One part is to serve both the elbow and the wrist of a robot arm: a belt turns it, and it carries the next link. Heights count from the underside of its bearings.
- Bearings: a preloaded pair, 32 mm outside, together 14 mm wide (+0/−0.1). Their outer rings must be clamped; a ring 2 mm thick and 48 mm across, with four countersunk M2 screws on a 37.2 mm circle, does this from below.
- Belt: AT3 profile, 3 mm pitch, 8 mm wide (+0/−0.2), 48 teeth, from 0.25 to 8.25 mm. Peak pull 305 N, or 7 N m.
- Next link: underside at 19.5 mm, with a 30 mm pilot bore at least 3 mm deep and a hole for a 2.5 mm dowel. The forearm has six M3 screws on 37.2 mm; the hand has six #2-56 on 41.28 mm. The dowel stands on the 37.2 mm circle, 15° from the nearest screw: seen from above, anticlockwise of it in the forearm and clockwise in the hand.
- It turns in a 48 mm opening from 15 to 18.5 mm.
- A fixed post, 23.5 mm across above the bearings, rises through the middle.
- Tilting moment 9 N m.
- 400 a year.

Both bolt patterns go into one top face, the #2-56 threads turned 30° from the M3. The forearm's 7 N m is 376 N at the M3 circle, which six screws hold by friction; the dowel only sets the angle.

Aluminium 6061-T6 is turned, with the bearing bore and the pilot on one axis, and the teeth are cut afterwards. The tooth rim is 45.4 mm across. Between its roots and the 32 mm bore lies 5 mm of metal, enough for the clamp ring's M2 threads.

The bore is 13.8 mm deep, 0.2 mm less than the pair's nominal width, so the screws always clamp the rings. They rest against a 29 mm shoulder above, which takes the arm's weight directly.

Above the teeth the body widens to 47 mm. It guides the belt's upper edge, as the clamp ring does the lower, and clears the opening by 0.5 mm. The tooth grooves end blind against it but are open below, so a 1.5 mm end mill, parallel to the axis, cuts them from there and needs no run-out: their roots have a radius of 0.75 mm, and their 8.3 mm of length is 5.5 times the mill's diameter. A pilot of 29.98 mm rises 2 mm into the link, with a 25 mm hole that clears the post by 0.75 mm.

The part in build123d (millimetres):

```python
"""Joint pulley. Elbow and wrist share it: the forearm takes its six M3, the hand its six #2-56. The underside of the bearings is at z = 8.5."""

import math
from build123d import *

SLIP = 0.02  # off a shaft or pilot that is pushed in
TIGHT = 0.02  # interference of a press fit
NIP = 0.2  # a seat is this much shorter than its bearing pair, so that the screws clamp the rings; the pairs are bought matched in width
PITCH = {1.6: 0.35, 2: 0.4, 2.184: 0.454, 2.5: 0.45, 3: 0.5, 4: 0.7, 5: 0.8, 6: 1, 7: 1}  # 2.184 is #2-56 UNC
TAP_DRILL = {1.6: 1.25, 2: 1.6, 2.184: 1.75, 2.5: 2.05, 3: 2.5, 4: 3.3, 5: 4.2, 6: 5, 7: 6}
LINK_H = 27
LINK_GAP = 1
LINK_STEP = LINK_H + LINK_GAP
TOOTH_PITCH = 3
BIG_TEETH = 48
TOOTH_DEPTH, TOOTH_TIP, TOOTH_FLANK, GROOVE_R = 1.1, 1.5, 25, 0.75  # belt profile AT3; the grooves are cut to the same flanks, without a gap
BELT_LAND = 0.205
TEETH_Z, TEETH_H = 8.5, 8.5
PULLEY_D, PULLEY_PILOT, PULLEY_PCD = 47, 30, 37.2
WRIST_PCD = 41.28
JOINT_OD = 32
JOINT_W = 7
JOINT_TOP = TEETH_Z + 2 * JOINT_W
UP = (0, 0, 1)
DOWN = (0, 0, -1)


def polar(r, angle):
    return r * math.cos(math.radians(angle)), r * math.sin(math.radians(angle))


def circle_of(pcd, count, start=0):
    return [polar(pcd / 2, start + 360 * k / count) for k in range(count)]


def level(points, z):
    return [(x, y, z) for x, y in points]


def facing(points, way=UP):
    """A place at each point, with its z pointing that way."""
    return [Location(Plane(p, z_dir=way)) for p in points]


def drill(cutter, points, way=UP):
    """Sinks the cutter into faces that look that way."""
    add([place * cutter for place in facing(points, way)], mode=Mode.SUBTRACT)


def profile(*steps):
    """A turned outline from (diameter, z) or (diameter, z, chamfer), as (radius, z)."""
    points, out = [Vector(s[0] / 2, s[1]) for s in steps], []
    for k, (step, p) in enumerate(zip(steps, points)):
        near = (points[k - 1], points[(k + 1) % len(points)])
        out += [p + (q - p).normalized() * step[2] for q in near] if len(step) > 2 else [p]
    return [(round(p.X, 4), round(p.Y, 4)) for p in out]


def turned(outline):
    with BuildPart() as part:
        with BuildSketch(Plane.XZ):
            Polygon(*outline, align=None)
        revolve(axis=Axis.Z)
    return part.part


def stepped(*steps):
    """A hole from (diameter, depth) steps, the widest first; a third number chamfers that step's mouth."""
    outline, top = [(0, 0)], 0
    for d, depth, *lead in steps:
        outline += [(d / 2 + lead[0], -top), (d / 2, -top - lead[0])] if lead else [(d / 2, -top)]
        outline.append((d / 2, -depth))
        top = depth
    return turned(outline + [(0, -top)])


def tapped(d, depth):
    return stepped((d, depth), (TAP_DRILL[d], depth + round(2 * PITCH[d], 1)))


def rounded(*points):
    """A polygon from (x, y) or (x, y, corner radius)."""
    with BuildSketch() as sketch:
        with BuildLine():
            Polyline(*[p[:2] for p in points], close=True)
        make_face()
        for p in points:
            if len(p) > 2:
                fillet(sketch.vertices().sort_by_distance(p[:2])[0], p[2])
    return sketch.sketch


def build_up(sketch, z0, z1, plane=Plane.XY, mode=Mode.ADD):
    extrude(plane.offset(z0) * sketch, amount=z1 - z0, dir=plane.z_dir, mode=mode)


def pocket(sketch, z0, z1, plane=Plane.XY):
    build_up(sketch, z0, z1, plane, Mode.SUBTRACT)


def pitch_r(teeth):
    return teeth * TOOTH_PITCH / (2 * math.pi)


def pulley_od(teeth):
    return round(2 * (pitch_r(teeth) - BELT_LAND), 2)


def tooth_half(height):
    """Half the width of a belt tooth at that height above its tip."""
    return TOOTH_TIP / 2 + height * math.tan(math.radians(TOOTH_FLANK))


def groove_apex(teeth):
    """The radius at which a groove's flanks would meet."""
    return pulley_od(teeth) / 2 - TOOTH_DEPTH - TOOTH_TIP / 2 / math.tan(math.radians(TOOTH_FLANK))


def grooves(teeth, start=0):
    """The belt's teeth seat on both flanks; the root is round where a hobbed one is flat"""
    mouth, half = pulley_od(teeth) / 2 + 0.1, tooth_half(TOOTH_DEPTH + 0.1)
    groove = rounded((groove_apex(teeth), 0, GROOVE_R), (mouth, -half), (mouth, half))
    with BuildSketch() as sketch:
        with PolarLocations(0, teeth, start):
            add(groove)
    return sketch.sketch


BIG_OD = pulley_od(BIG_TEETH)
TEETH_TOP = TEETH_Z + TEETH_H
JOINT_PULLEY = profile((JOINT_OD, TEETH_Z + NIP, 0.3), (BIG_OD, TEETH_Z + NIP), (BIG_OD, TEETH_TOP), (PULLEY_D, TEETH_TOP), (PULLEY_D, LINK_STEP, 0.2), (PULLEY_PILOT - SLIP, LINK_STEP),
                       (PULLEY_PILOT - SLIP, LINK_STEP + 2, 0.3), (25, LINK_STEP + 2), (25, JOINT_TOP + 1), (29, JOINT_TOP + 1), (29, JOINT_TOP), (JOINT_OD, JOINT_TOP))
PULLEY_DOWEL = polar(PULLEY_PCD / 2, 135)

with BuildPart() as pulley:
    add(turned(JOINT_PULLEY))
    pocket(grooves(BIG_TEETH), TEETH_Z, TEETH_TOP)
    drill(tapped(3, 6.5), level(circle_of(PULLEY_PCD, 6), LINK_STEP))
    drill(tapped(2.184, 6), level(circle_of(WRIST_PCD, 6, 30), LINK_STEP))
    drill(stepped((2.5 - TIGHT, 3.5), (2.3, 5)), level([PULLEY_DOWEL], LINK_STEP))
    drill(tapped(2, 5), level(circle_of(PULLEY_PCD, 4, 15), TEETH_Z + NIP), DOWN)

result = pulley.part
```
